A soft pouch cell, 60 x 17 x 6 mm, has to lie safely above the circuit board of a pocket drone, and this part carries it. Take the middle of the board's top face as the datum, x along the cell. Components under the cell stand up to 1.0 mm high. The board is 0.8 mm thick and has 2.0 mm holes at (4.6, 7.6) and (-4.6, -7.6). A thin deck lies 8.25 mm above the board; a hand may press on it, and it must not squeeze the cell, which swells with age. There is room for 64 x 20 mm. A flat lead 4 mm wide leaves one end of the cell, 2.65 mm above the board. Output: 50,000 drones a year, one in each.

What endangers a pouch cell here is pressure, from the parts below and the deck above. The tray is a nylon injection moulding, tough at walls of 0.7 mm and a floor of 0.6 mm.

Two long rails, 15.2 mm apart, stand on the board and hold the floor 1.15 mm above it, clear of the components. Two pegs of 1.8 mm enter the board's holes and end flush with its underside. They lie on a diagonal, so the tray goes in either way round.

The cell then ends 0.5 mm below the deck, 8% of its thickness, for swelling. Three posts on each long side rise to 0.15 mm below the deck, to meet a pressing hand before the cell does. But they stand only 0.35 mm above a fresh cell: once it has swollen by more than that, 6%, the hand squeezes the cell first, so as drawn the tray fails an aged cell by up to 0.15 mm. No tray surely cures this within the brief: 1.15 mm under the floor, 0.6 mm of floor and a cell swollen by 8% to 6.48 mm take 8.23 of the 8.25 mm, so even posts that touched the deck would leave it only 0.02 mm to sag under a thumb between them. A floor of 0.4 mm would leave 0.22 mm, while a thumb's 20 N bends the deck, 0.95 mm of ABS, by some 0.2 to 0.5 mm.

So the lead engineer has to choose before the tray is made. A cell 5 mm thick fits this tray unchanged; swollen by 8% to 5.4 mm, it still ends 0.95 mm below the posts' tops, which leaves the thin deck room to sag. It costs about a sixth of the charge: at 5 A, hover falls from 6.6 minutes to about 5.5, where the drone is to have 6. A deck 1 mm higher, with posts to match, keeps the charge and leaves 1.02 mm above the swollen 6 mm cell, but makes the drone 14 mm thick instead of 13.
 Between the posts the wall is only 3 mm high above the floor, which saves mass.

Both ends have a notch for the flat lead. The cell has 0.2 mm of play all round.

The model, in FreeCAD:

```python
"""Battery tray."""

import math
import FreeCAD as App
import Part
from FreeCAD import Vector

HEIGHT = 13
WALL, ROOT_R = 0.95, 0.3  # WALL is the deck's thickness
WALL_DRAFT = 0.6
POST_DRAFT = 1
DECK_Z = HEIGHT - WALL
BOARD_Z, BOARD_T = 3, 0.8
BOARD_TOP = BOARD_Z + BOARD_T
CELL_L = 60
CELL_W = 17
TRAY_Z, TRAY_FLOOR, TRAY_WALL, TRAY_PLAY, TRAY_RIM_H = BOARD_TOP + 1.15, 0.6, 0.7, 0.2, 3
TRAY_POSTS, TRAY_POST_PITCH, TRAY_POST_W, TRAY_POST_GAP, TRAY_RAIL_Y, TRAY_RAIL_L = 3, 19, 4, 0.15, 7.6, 56
TRAY_PEGS = [(4.6, TRAY_RAIL_Y), (-4.6, -TRAY_RAIL_Y)]
TRAY_PEG_D = 1.8
CELL_Z = TRAY_Z + TRAY_FLOOR
BATTERY_FLEX_W = 4


def lean(height, angle=WALL_DRAFT):
    return height * math.tan(math.radians(angle))


def outline(corners, radius, z):
    """Closed wire of equal arcs, given as (x, y, start angle), joined by straight lines."""
    sweep = 360 / len(corners)
    arcs = [Part.makeCircle(radius, Vector(x, y, z), Vector(0, 0, 1), start, start + sweep) for x, y, start in corners]
    edges = []
    for arc, following in zip(arcs, arcs[1:] + arcs[:1]):
        start = arc.valueAt(arc.LastParameter)
        end = following.valueAt(following.FirstParameter)
        edges += [arc, Part.LineSegment(start, end).toShape()]
    return Part.Wire(edges)


def drafted(corners, radius, z, height, angle):
    """Solid from z to z + height that narrows by the draft angle."""
    end_radius = radius - lean(abs(height), angle)
    return Part.makeLoft([outline(corners, radius, z), outline(corners, end_radius, z + height)], True, True)


def rounded_block(length, width, radius, z, height, angle):
    x, y = length / 2 - radius, width / 2 - radius
    return drafted([(x, y, 0), (-x, y, 90), (-x, -y, 180), (x, -y, 270)], radius, z, height, angle)


def prism(points, direction):
    return Part.Face(Part.makePolygon(points + points[:1])).extrude(direction)


def make_battery_tray():
    """The middle of the board's top face lies at (0, 0, 3.8); the tray goes in either way round."""
    length, width, top, rim = CELL_L + 2 * TRAY_PLAY, CELL_W + 2 * TRAY_PLAY, DECK_Z - TRAY_POST_GAP, CELL_Z + TRAY_RIM_H

    # everything above the rim, except the posts
    posts = []
    for i in range(TRAY_POSTS):
        x = (i - (TRAY_POSTS - 1) / 2) * TRAY_POST_PITCH
        half_top = TRAY_POST_W / 2
        half_foot = half_top + lean(top - rim, 15)
        posts.append(prism([
            Vector(x - half_foot, -width, rim),
            Vector(x + half_foot, -width, rim),
            Vector(x + half_top, -width, top),
            Vector(x - half_top, -width, top),
        ], Vector(0, 2 * width, 0)))
    above_rim = Part.makeBox(2 * length, 2 * width, HEIGHT, Vector(-length, -width, rim)).cut(posts)

    tray = rounded_block(length + 2 * TRAY_WALL, width + 2 * TRAY_WALL, TRAY_WALL + ROOT_R, TRAY_Z, top - TRAY_Z, WALL_DRAFT)
    tray = tray.cut(rounded_block(length, width, ROOT_R, CELL_Z, top - CELL_Z, -WALL_DRAFT))
    tray = tray.cut(above_rim)

    # way out for the flex
    half = BATTERY_FLEX_W / 2 + 0.4
    tray = tray.cut(prism([
        Vector(-length, -half, CELL_Z),
        Vector(-length, half, CELL_Z),
        Vector(-length, half + lean(TRAY_RIM_H, 15), rim),
        Vector(-length, -half - lean(TRAY_RIM_H, 15), rim),
    ], Vector(2 * length, 0, 0)))

    # rails and pegs under the floor
    rail_x = (TRAY_RAIL_L - TRAY_WALL) / 2
    feet = [
        drafted([(rail_x, y, -90), (-rail_x, y, 90)], TRAY_WALL / 2, TRAY_Z, BOARD_TOP - TRAY_Z, POST_DRAFT)
        for y in (-TRAY_RAIL_Y, TRAY_RAIL_Y)
    ]
    feet += [Part.makeCylinder(TRAY_PEG_D / 2, TRAY_Z - BOARD_Z, Vector(x, y, BOARD_Z)) for x, y in TRAY_PEGS]
    tray = tray.multiFuse(feet).removeSplitter()

    peg_ends = [e for e in tray.Edges if abs(e.CenterOfMass.z - BOARD_Z) < 0.01]
    return tray.makeChamfer(0.3, peg_ends)


result = make_battery_tray()
Part.show(result)
```
